- This part keeps apart the outer rings of two back-to-back angular contact bearings in a driven tool holder, and so sets their preload.
- Datum: the spindle axis and the front face of the rear outer ring.
- The housing bore is 62 mm. The outer rings' facing ends are flat from 53.5 to 60.8 mm diameter.
- The inner rings stand 1.500 mm apart. The outer rings must stand 0.008 mm closer than that, to give back preload that the journal fit and a clamped collet add.
- Inside it, the inner rings and their own spacer turn at up to 6000 rpm. They measure 47.2 mm across at most.
- Drilling thrust of up to 3000 N passes through it from the front outer ring to the rear one. It does not turn.
- It sits in bearing grease behind seals.
- 600 a year.

Length is what matters here: 1.492 mm against 1.500 mm between the inner rings. The shorter spacer lets the outer rings sit 0.008 mm closer together, which lowers the preload of a back-to-back pair.

An error of a few microns would spoil that, so the part is a plain ring with two flat faces. It is turned from 100Cr6 tube, hardened and ground together with the inner spacer, then taken 0.008 mm shorter. Hard faces resist handling nicks, which could stand as high as that difference.

The outside is 61.9 mm, so it slides into the 62 mm bore with 0.05 mm a side. The 55 mm bore leaves 3.9 mm a side around the turning inner rings.

The faces touch from 55 to 60.8 mm diameter, about 527 mm². Thrust presses them with 3000 / 527 = 5.7 MPa. The ring shortens by about 5.7 × 1.5 / 210,000 = 0.00004 mm, far too little to alter the preload.

The part in build123d (millimetres):

```python
"""Outer spacer."""

from build123d import *

SPACER_L = 1.5
OUTER_SPACER = (55, 61.9)
OUTER_SPACER_L = SPACER_L - 0.008  # gives back preload that the fit and a clamped collet add


def turned(*outline):
    """A solid of revolution about Z from (diameter, z) corners."""
    with BuildPart() as solid:
        with BuildSketch(Plane.XZ):
            with BuildLine():
                Polyline(*[(d / 2, z) for d, z in outline], close=True)
            make_face()
        revolve(axis=Axis.Z)
    return solid.part


def ring(bore, outside, z, length):
    return turned((bore, z), (outside, z), (outside, z + length), (bore, z + length))


result = ring(*OUTER_SPACER, 0, OUTER_SPACER_L)
```
